Please design the seat between a compression spring and its adjusting nut. The spring closes a bottle gripper, and the nut sets how hard it grips.

The spring is 10.5 mm outside and 7.9 mm inside, and pushes with up to 65 N. It sits on a 5.85 mm stem that steps down to an M5 thread. At the normal setting the spring's end face lies 3.1 mm beyond that step, and the M5 nut, 8 mm across flats, bears on the far side of your part.

With the gripper fully open the spring is 23.3 mm long; it is solid at 19.5 mm. A fitter who keeps tightening must not bring it within 2 mm of solid. The spring should also stay centred on the stem. Wet with disinfectant, up to 85 °C; 300 a year.

A plain flat washer would neither centre the spring nor limit the nut well. It could travel 3.1 mm to the stem's step and leave the open spring only 0.7 mm from solid.

So I add a pilot, 7.5 mm in diameter and 1.5 mm long, that reaches into the spring. It has 0.4 mm of play in the coils and keeps them off the stem. Its 5.3 mm bore passes the M5 thread but not the 5.85 mm stem, so the pilot's end meets the step after 1.6 mm of tightening. The open spring is then 21.7 mm long, 2.2 mm from solid.

The flange is 10.5 mm in diameter, as the spring is, and 1 mm thick. The whole piece is turned from 316 bar and passivated. A 0.3 mm chamfer leads the pilot into the spring.

The part in CadQuery (millimetres):

```python
"""Spring washer."""

import cadquery as cq

CLEAR_M5 = 5.3
SPRING_D = 10.5
WASHER_T, WASHER_PILOT_D, WASHER_PILOT_L = 1, 7.5, 1.5  # the pilot centres the spring, and meets the stem's shoulder before the nut can set it solid

WASHER_PROFILE = [(CLEAR_M5, -WASHER_PILOT_L), (WASHER_PILOT_D - 0.6, -WASHER_PILOT_L), (WASHER_PILOT_D, 0.3 - WASHER_PILOT_L), (WASHER_PILOT_D, 0), (SPRING_D, 0), (SPRING_D, WASHER_T), (CLEAR_M5, WASHER_T)]

washer = (
    cq.Workplane("XZ")
    .polyline([(d / 2, z) for d, z in WASHER_PROFILE])
    .close()
    .revolve(360, (0, 0, 0), (0, 1, 0))
)

result = washer
```
